Well plates ride on a shaker's tray, and this spring pushes them against fixed rims. It may have a plate on either side. Sizes are from the tray floor, at the clip's middle line.

- A seated plate's side stands 8.6 to 8.8 mm from the middle line and ends 14.35 mm up. A foot flange, 2.4 mm high, comes to 6.7 mm.
- The plate arrives sideways, 10.5 mm above the floor, and is then lowered. It leaves the same way.
- Grip at least 2.5 N a side; no more than 13 N a side while loading.
- A bar 9 mm wide, held by screws 49 mm apart, presses the clip down along its middle line, on two ridges 7 mm long at ±10.7 mm. A pocket in the bar, 38.5 × 5 mm, can locate the clip.
- Wiped with 70% ethanol.
- 18,000 a year.

Two leaves on a common floor, stamped from one strip, serve both sides. Stainless 301 of 1,300 MPa stands the wiping and the bending.

The floor is 8 mm wide. Each leaf is 40 mm long, leans out by 25° and ends in an inward curl of 2.75 mm radius, so a plate meets a smooth crest both going in and coming out. At the plate's top edge a free leaf reaches about 3 mm past the plate's side.

Strip of 0.18 mm settles the force. Leaf, root bend and floor together give about 0.7 mm per newton, so the leaf presses with 3 / 0.7 = 4.3 N. The floor, 28.4 mm long, then sees 4.3 × 15.8 / 0.153 = 440 MPa. Loading is estimated at up to 11 N a leaf and 760 MPa, still to be tested. Strip of 0.25 mm would be 2.7 times as stiff and need about 30 N.

Two end tongues, 37 mm over all and 4.4 mm wide, lie in the bar's pocket and locate the clip.

The part in OpenSCAD (millimetres):

```openscad
// Spring clip.

$fn = 96;
eps = 0.01;

clip_l = 40;  // strip EN 10151 1.4310+C1300, tensile strength 1300 to 1500 MPa
clip_t = 0.18;
clip_floor = 8;
clip_bend = 1.5;
clip_lean = 25;
clip_leaf = 17.6;
clip_curl = 150;
clip_curl_r = 2.75;
clip_ear = 5;  // a leaf's ends run straight on down, and between them it curves under the bar
clip_ear_drop = 0.9;
clip_relief = 0.8;
clip_relief_h = 1.6;
clip_strap = clip_l - 2 * (clip_ear + clip_relief);  // the floor's length
clip_tongues = [37, 4.4];  // the floor's two tongues lie in the bar's pocket

rise = 90 - clip_lean;
root_centre = [clip_floor / 2, clip_t + clip_bend];
curl_centre = root_centre
    + clip_leaf * [cos(rise), sin(rise)]
    + (clip_bend - clip_curl_r) * [cos(clip_lean), -sin(clip_lean)];
leaf_start = root_centre + (clip_bend + clip_t) * [cos(clip_lean), -sin(clip_lean)];

function arc(centre, r, start, size) =
    let (steps = ceil($fn * size / 360))
    [for (i = [0 : steps]) centre + r * [cos(start + size * i / steps), sin(start + size * i / steps)]];

// One face of the strip, from the middle of the floor to the end of the curl
function side(out) = concat(
    [[-eps, clip_t - out]],
    arc(root_centre, clip_bend + out, -90, rise),
    arc(curl_centre, clip_curl_r + out, -clip_lean, clip_curl)
);

function reversed(points) = [for (i = [len(points) - 1 : -1 : 0]) points[i]];

module half_profile() {
    polygon(concat(side(clip_t), reversed(side(0))));
}

module strip() {
    rotate([90, 0, 90])
        linear_extrude(clip_l, center = true) {
            half_profile();
            mirror([1, 0]) half_profile();
        }
}

module reliefs() {
    rotate([90, 0, 0])
        linear_extrude(2 * clip_l, center = true)
            for (s = [-1, 1]) {
                translate([s * (clip_strap + clip_relief) / 2, 0])
                    hull()
                        for (y = [-1, 1])
                            translate([0, y * (clip_relief_h - clip_relief / 2)])
                                circle(d = clip_relief);
                translate([s * (clip_l - clip_ear) / 2, 0])
                    square([clip_ear + clip_relief, 2 * clip_relief_h - clip_relief], center = true);
            }
}

module ears() {
    for (turn = [0, 180], s = [-1, 1])
        rotate([0, 0, turn])
            translate([s * (clip_l - clip_ear) / 2, leaf_start[0], leaf_start[1]])
                rotate([rise, 0, 0])
                    translate([-clip_ear / 2, -clip_ear_drop, 0])
                        cube([clip_ear, 2 * clip_ear_drop, clip_t]);
}

union() {
    difference() {
        strip();
        reliefs();
    }
    translate([-clip_tongues[0] / 2, -clip_tongues[1] / 2, 0])
        cube([clip_tongues[0], clip_tongues[1], clip_t]);
    ears();
}
```
